- First gear of the steering drive in a small flying toy.
- Motor shaft: 0.7 mm, knurled, standing 3 mm out of the motor. Datum: the motor's front face.
- Mating gear: acetal, 54 teeth, module 0.3, 20° pressure angle, 9.45 mm away, teeth from 2 to 3 mm above the datum. It is shifted inward by 0.4 module, and its teeth are thinned by 0.03 mm for backlash.
- The base covers the first 0.4 mm above the datum.
- Torque: 0.1 N mm with the motor stalled, for as long as a turn is held.
- It is fitted after the motor, from the free end of the shaft.
- 50,000 a year.

Centres of 9.45 mm at module 0.3 leave nine teeth. So few would be undercut with standard teeth, so I shift them outward by 0.45 module. That is 0.05 more than the gear is shifted in, and takes only about 0.01 mm of the backlash. I trim the tips by 0.12 module to keep them from getting thin. The shift also leaves about 0.8 mm of plastic between bore and tooth root.

The load is trivial: 0.1 N mm at 1.35 mm radius is under 0.1 N on a tooth. Grip on the shaft matters more. The pinion is 1.8 mm long, though only 1 mm meshes, and the rest lengthens the press fit. The bore is 0.65 mm, so the knurl bites all round, and a small lead-in starts it straight. A flat punch sets it flush with the shaft's end, which puts its teeth level with the gear and keeps it 0.8 mm above the base.

I mould it in nylon, since the gear is acetal and unlike plastics wear less on each other.

The part in CadQuery (millimetres):

```python
"""Steering pinion. z = 0 is its lower end, 1.2 mm above the motor's front face; +z points to the shaft's free end."""

from math import acos, cos, degrees, pi, radians, sin, tan
import cadquery as cq

MODULE, PRESSURE_ANGLE, BACKLASH = 0.3, 20, 0.03
PINION_TEETH = 9
SHIFT, TIP_CUT = 0.45, 0.12  # in modules
STEER_PINION = (0.65, 1.8)
PIN_LEAD = 0.15


def polar(r, angle):
    return (r * cos(radians(angle)), r * sin(radians(angle)))


def pin_hole(d, depth):
    """A hole along z from z = 0 to depth, with a lead-in at its mouth."""
    return (
        cq.Workplane("XZ")
        .polyline([(0, 0), (d / 2 + PIN_LEAD, 0), (d / 2, 2 * PIN_LEAD), (d / 2, depth), (0, depth)])
        .close()
        .revolve(360, (0, 0), (0, 1))
    )


def toothed(count):
    """A spur gear's outline, with a tooth on +x."""
    pitch, angle = MODULE * count / 2, radians(PRESSURE_ANGLE)
    base, root, tip = pitch * cos(angle), pitch + MODULE * (SHIFT - 1.25), pitch + MODULE * (1 + SHIFT - TIP_CUT)
    involute = lambda r: tan(acos(base / r)) - acos(base / r)
    half = lambda r: degrees((MODULE * (pi / 2 + 2 * SHIFT * tan(angle)) - BACKLASH) / (2 * pitch) + involute(pitch) - involute(r))
    run_out = root + 0.35 * MODULE  # below this the gap is rounded
    foot = max(base, run_out)
    radii = [foot + (tip - foot) * (k / 4) ** 1.5 for k in range(5)]

    outline = cq.Workplane("XY").moveTo(*polar(run_out, -half(foot)))
    for k in range(count):
        mid = k * 360 / count
        if foot > run_out:
            outline = outline.lineTo(*polar(foot, mid - half(foot)))
        outline = (
            outline.spline([polar(r, mid - half(r)) for r in radii[1:]], includeCurrent=True)
            .lineTo(*polar(tip, mid + half(tip)))
            .spline([polar(r, mid + half(r)) for r in radii[-2::-1]], includeCurrent=True)
        )
        if foot > run_out:
            outline = outline.lineTo(*polar(run_out, mid + half(foot)))
        outline = outline.threePointArc(
            polar(root, mid + 180 / count), polar(run_out, mid + 360 / count - half(foot))
        )
    return outline.close()


def pinion(bore, length):
    return toothed(PINION_TEETH).extrude(length).cut(pin_hole(bore, length))


result = pinion(*STEER_PINION)
```
